A wet hand turns a food mill by this grip, pushing sideways with up to 40 N. It spins on an upright 6 mm steel pin between two washers of 12 mm diameter: the lower one's top face is the datum, and the upper one's underside can rise to 23.5 mm above it. The pin ends at 29.5 mm. The pin's axis is 75 mm from the mill's, and the grip should stay inside a circle of 100 mm radius about the latter. A thin metal cover will close the top and must find an edge to hold on to, without glue or screws. Water from the dishwasher has to run out again. 100,000 a year.

Polypropylene stands dishwashers and runs on steel without grease, and at 100,000 a year a mould pays. The outside is a cone, from 22.4 mm across at the foot to 36.6 mm at the rim, so the hand cannot slip off upward. The same taper gives the cover's skirt a narrower place to close under.

Inside, a boss 23 mm long leaves 0.5 mm of end play between the washers. Its bore is 6.2 mm at the waist and opens to 6.4 mm at both ends, so two mould halves can draw out of it.

A solid cone would sink as it cooled, and a closed cup would hold water. Three ribs of 1.2 to 1.6 mm therefore carry the boss, and the windows between them run right through, which lets water out below. The gate enters on a small flat at the rim, 0.7 mm deep, so its stub stays clear of the cover.

The part in FreeCAD (millimetres):

```python
"""Knob. A cone with no floor: wide windows run right through it, between the ribs that carry the boss.

z = 0 is the cone's foot, 4 mm below the lower washer's top face, on which the boss stands.
"""

import FreeCAD as App
import Part
from FreeCAD import Vector
from math import asin, cos, degrees, hypot, radians, sin, tan

KNOB_R = 11.2
KNOB_H = 29.5
KNOB_TAPER = 13.5
EDGE_R = 1
KNOB_WALL = 2
BOSS_R = 5.25
BOSS_FOOT = 4
BOSS_Z = 27
DRAFT = 0.2
KNOB_BORE = 6.2  # at its waist; drafted toward both ends
LIP, RIBS, RIB_T = 1.2, 3, 1.2  # open from below between the ribs, so it rinses and drains
GATE_FLAT, GATE_DRAFT = 0.7, 1  # a flat on the rim keeps the gate's vestige clear of the cap
CAP_RISE = 6.3
CAP_TOP_R = 7.5
KNOB_LEAN = tan(radians(KNOB_TAPER))
KNOB_TOP_R = KNOB_R + KNOB_H * KNOB_LEAN
CAP_SLOPE = CAP_RISE / (KNOB_TOP_R - CAP_TOP_R)
UP = Vector(0, 0, 1)


def polar(r, angle, z):
    return Vector(r * cos(radians(angle)), r * sin(radians(angle)), z)


def make_opening(z, outer, inner, side):
    """Outline of the gap between the rib at angle 0 and the next one, with rounded corners."""
    corner_r = RIB_T / 2
    span = 360 / RIBS
    far, near = outer - corner_r, inner + corner_r
    a = degrees(asin((side + corner_r) / far))
    b = degrees(asin((side + corner_r) / near))
    corners = [
        Part.makeCircle(corner_r, polar(r, angle, z), UP, start, end)
        for r, angle, start, end in (
            (far, a, -90, a),
            (far, span - a, span - a, span + 90),
            (near, span - b, span + 90, span - b + 180),
            (near, b, b + 180, 270),
        )
    ]
    ends = [[v.Point for v in corner.Vertexes] for corner in corners]
    return Part.Wire([
        corners[0],
        Part.makeCircle(outer, Vector(0, 0, z), UP, a, span - a),
        corners[1],
        Part.makeLine(ends[1][1], ends[2][0]),
        corners[2],
        Part.makeCircle(inner, Vector(0, 0, z), UP, b, span - b),
        corners[3],
        Part.makeLine(ends[3][1], ends[0][0]),
    ])


bore, mouth, room = (KNOB_BORE + DRAFT) / 2, KNOB_R - LIP, KNOB_R + BOSS_Z * KNOB_LEAN - KNOB_WALL
base, rim = Vector(KNOB_R, 0, 0), Vector(KNOB_TOP_R, 0, KNOB_H)
profile = [
    Vector(mouth, 0, 0), base, rim,
    Vector(KNOB_TOP_R - KNOB_WALL, 0, KNOB_H + KNOB_WALL * CAP_SLOPE), Vector(room, 0, BOSS_Z),
    Vector(bore, 0, BOSS_Z), Vector(KNOB_BORE / 2, 0, (BOSS_FOOT + BOSS_Z) / 2),
    Vector(bore, 0, BOSS_FOOT), Vector(mouth - DRAFT, 0, BOSS_FOOT),
]
knob = Part.Face(Part.makePolygon(profile + profile[:1])).revolve(Vector(0, 0, 0), UP, 360)
rounded = [
    e for e in knob.Edges
    if len(e.Vertexes) == 1 and any(e.Vertexes[0].Point.isEqual(p, 1e-5) for p in (base, rim))
]
knob = knob.makeFillet(EDGE_R, rounded)

# the gate's flat is set out from the centre of the rim's rounding
inset = EDGE_R * (hypot(1, KNOB_LEAN) + KNOB_LEAN * hypot(1, CAP_SLOPE)) / (1 + KNOB_LEAN * CAP_SLOPE)
drop = EDGE_R * hypot(1, CAP_SLOPE) - inset * CAP_SLOPE
gate = Vector(KNOB_TOP_R - inset + EDGE_R - GATE_FLAT, -KNOB_TOP_R, KNOB_H - drop)
lean = KNOB_H * tan(radians(GATE_DRAFT))
flat = Part.makePolygon([
    gate + Vector(x, 0, z)
    for x, z in ((0, 0), (-lean, KNOB_H), (KNOB_H, KNOB_H), (KNOB_H, -KNOB_H), (-lean, -KNOB_H), (0, 0))
])
knob = knob.cut(Part.Face(flat).extrude(Vector(0, 2 * KNOB_TOP_R, 0)))

openings = []
for z, wall, draft in ((BOSS_FOOT, mouth - DRAFT, DRAFT), (BOSS_Z, room, 0)):
    openings.append(make_opening(z, wall - DRAFT, BOSS_R + draft, RIB_T / 2 + draft))
window = Part.makeLoft(openings, True)
for i in range(RIBS):
    knob = knob.cut(window.rotated(Vector(0, 0, 0), UP, i * 360 / RIBS))

result = knob
Part.show(result)
```
